A moulded plastic tank stands on a flat aluminium deck and needs something between them that spreads its load. With the deck's centre as datum, the deck has a 212 mm round hatch that must stay open. Two 30 mm bosses under the tank pass down into the deck at (121, 58) and (-105, 79) mm. The flat of the tank's floor reaches about 158 mm from the centre at the sides, but only 134 mm at a channel in front and another behind. Under that floor, at (±130, ±130) mm, four M8 screw heads stand 4.4 mm above the deck, and the tank must not rest on them. Full, the tank presses with 180 N, and it shakes as the robot drives over sills. Drips of hypochlorous acid or dilute peroxide can reach this place. 300 sets a year.

Moulded floors are never quite flat, so I want a soft layer that beds in. EPDM stands dilute acid and peroxide. A 6 mm sheet is cut in one stroke on a steel-rule die, which is cheap enough for 300 a year. It also holds the tank 1.6 mm above the screw heads, which lie outside the ring.

The ring is 310 mm outside, within the flat of the tank's sides, and 216 mm inside, which sets it 2 mm back from the hatch's edge. Two 32 mm holes clear the bosses by 1 mm, so the deck and not the rubber places the tank. At the tighter hole 4.8 mm of rubber remains outside it. Without what lies under the two channels, over 30,000 mm² carries 180 N, or at most 0.006 MPa, so it hardly settles.

The model, in FreeCAD:

```python
"""Tank mat."""

import math
import FreeCAD as App
import Part
from FreeCAD import Vector


def polar(r, angle):
    return r * math.cos(math.radians(angle)), r * math.sin(math.radians(angle))


TANK_DRAIN_ANGLE = 143
TANK_DRAIN_R = 132
TANK_DRAIN = polar(TANK_DRAIN_R, TANK_DRAIN_ANGLE)
PUMP = (146, 46)
PUMP_BARB_Y = 12
PUMP_BARB_X = -25
FEED = (PUMP[0] + PUMP_BARB_X, PUMP[1] + PUMP_BARB_Y)
MAT_T = 6
MAT_D = 310
MAT_HOLE_D = 216
FEED_HOLE_D = 32
TANK_PORTS = [FEED, TANK_DRAIN]


def holes(shape, points, d):
    for x, y in points:
        shape = shape.cut(Part.makeCylinder(d / 2, MAT_T + 2, Vector(x, y, -1)))
    return shape


def make_tube(d, wall, length):
    outer = Part.makeCylinder(d / 2, length)
    inner = Part.makeCylinder(d / 2 - wall, length + 2, Vector(0, 0, -1))
    return outer.cut(inner)


mat = make_tube(MAT_D, (MAT_D - MAT_HOLE_D) / 2, MAT_T)
mat = holes(mat, TANK_PORTS, FEED_HOLE_D)

result = mat
Part.show(result)
```
